- Function: packing that sets the height of a unit hung under a crane, to within 0.5 mm.
- Datum: midway between two M12 bolts, 60 mm apart.
- It lies between two flat steel plates, each 125 mm long. They reach 34 mm outward and 56 mm inward of the datum.
- A fitter must add or remove it from the outer side with the bolts slackened but still in place.
- Each bolt clamps with about 50 kN, and that tension must last for years.
- Dusty halls indoors.
- 1,500 a year.

Setting the height to 0.5 mm needs steps of 1 mm, so each leaf is 1 mm thick. The bolts stay in, so the holes become 14 mm slots, open at the inner edge. The leaf is pushed inward until the slots' round ends meet the bolts.

At the plates' own length of 125 mm it couldn't be gripped to take it out again: its outer edge lies 14 mm inside the plates' edge, and its ends would be flush with theirs. The leaf is therefore 145 mm long, so that 10 mm stands out at each end for pliers.

At 145 × 40 mm it reaches 20 mm either side of the bolts, where the clamping force passes. About 900 mm² remains there beside each slot, so each bolt presses with 50,000 / 900 = 56 MPa. That is harmless for S235.

The leaves are cut by laser and deburred, because a burr would hold the joint open. They are zinc-plated and not painted: paint creeps under pressure, and several leaves would add up to a loose bolt.

CAD program (build123d, mm):

```python
"""Shim. One leaf of the pack that sets the unit's height. It slides in from outside, toward +Y, past the slackened bolts."""

from build123d import *

BODY_LENGTH = 125
BOLT_PITCH = 60
BOLT_HOLE = 14
SHIM_THICKNESS = 1
SHIM_WIDTH = 40
SHIM_GRIP = 10  # stands out past the plates at each end, for pliers
ON_BASE = (Align.CENTER, Align.MIN)


def pair(pitch, y=0):
    """Two places, a pitch apart along X."""
    return [(-pitch / 2, y), (pitch / 2, y)]


with BuildPart() as shim:
    with BuildSketch():
        Rectangle(BODY_LENGTH + 2 * SHIM_GRIP, SHIM_WIDTH)
        with Locations(*pair(BOLT_PITCH)):  # open slots
            Circle(BOLT_HOLE / 2, mode=Mode.SUBTRACT)
            Rectangle(BOLT_HOLE, SHIM_WIDTH, align=ON_BASE, mode=Mode.SUBTRACT)
    extrude(amount=SHIM_THICKNESS)

result = shim.part
```
